To let an air cylinder pull its valve shaft back, 400 of these a year tie a loose coupling nut to the shaft's end, with up to 6.19 kN if the door sticks. Upwards from the lower face of a 4 mm washer with an 8.4 mm bore, which must stay clamped to the shaft, there is the washer and then the shaft's M8 thread, 17 mm deep; downwards there is the nut, 23 mm long with a 13.5 mm bore, which must stay free to slide 0.75 mm sideways, and then the 19.5 mm core of the rod's thread. A fitter reaches it only from below with a straight key, and it lives in room air.

A shoulder lets the stud clamp the washer hard while the nut stays loose. The 12 mm shank gives the nut its 0.75 mm each way, and its 23.2 mm length leaves 0.2 mm of end play.

The head is 17 mm across and 8 mm high. It overlaps the nut's bore by 1.75 mm all round when centred and still clears the rod's thread core by 1.25 mm.

The clamp must not open under 6.19 kN. Tightened to 20 N m, M8 gives about 20 / (0.2 × 0.008) = 12.5 kN. In the 6.2 mm relief beside the shoulder that is 414 MPa, which calls for 42CrMo4. The thread reaches 14 mm into the shaft.

The socket is 6 mm across flats and 5 mm deep, broached over a drilled hole. Everything else is turned from bar.

The part in CadQuery (millimetres):

```python
"""Coupling stud."""

from math import cos, radians, tan
import cadquery as cq

DRILL_POINT = 140
EDGE = 0.5  # lead-in and edge break of turned pieces
NUT_H = 9
NUT_SHANK = 18
THRUST_T = 4
NUT_RECESS_Z = NUT_H - THRUST_T
STUD_D, STUD_HEAD, STUD_HEAD_H, STUD_THREAD_L = 12, 17, 8, THRUST_T + 14  # from its shoulder
STUD_KEY, STUD_SOCKET, STUD_PILOT = 6, 5, (6.1, 6.5)  # hexagon socket and its depth; the drilled hole
END_FLOAT = 0.2  # the nut turns and slides on the tightened stud, 0.75 each way, so rod and shaft need not line up
STUD_GRIP = NUT_RECESS_Z + NUT_SHANK + END_FLOAT
STUD_END = -STUD_GRIP - STUD_HEAD_H
STUD_RELIEF = (6.2, 0, 2.5)


def point(d):
    return d / 2 / tan(radians(DRILL_POINT / 2))


def drilled(d, depth):
    """A blind hole into +z, with the drill's point."""
    return (
        cq.Workplane("XZ")
        .polyline([(0, 0), (d / 2, 0), (d / 2, depth), (0, depth + point(d))])
        .close()
        .revolve(360, (0, 0, 0), (0, 1, 0))
    )


def groove(root, z, width, to):
    """The ring of a groove from its root diameter out to another diameter."""
    return cq.Workplane("XY", origin=(0, 0, z)).circle(to / 2).circle(root / 2).extrude(width)


stud = (
    cq.Workplane("XY", origin=(0, 0, STUD_END))
    .circle(STUD_HEAD / 2)
    .extrude(STUD_HEAD_H)
    .faces("<Z").edges().chamfer(EDGE)
    .faces(">Z").edges().chamfer(0.3)
    .faces(">Z").workplane()
    .circle(STUD_D / 2)
    .extrude(STUD_GRIP)
    .faces(">Z").edges().chamfer(0.2)
    .faces(">Z").workplane()
    .circle(8 / 2)
    .extrude(STUD_THREAD_L)
    .faces(">Z").edges().chamfer(1)
)
socket = (
    cq.Workplane("XY", origin=(0, 0, STUD_END))
    .polygon(6, STUD_KEY / cos(radians(30)))
    .extrude(STUD_SOCKET)
)
stud = (
    stud.cut(groove(*STUD_RELIEF, STUD_HEAD))
    .cut(drilled(*STUD_PILOT).translate((0, 0, STUD_END)))
    .cut(socket)
)

result = stud
```
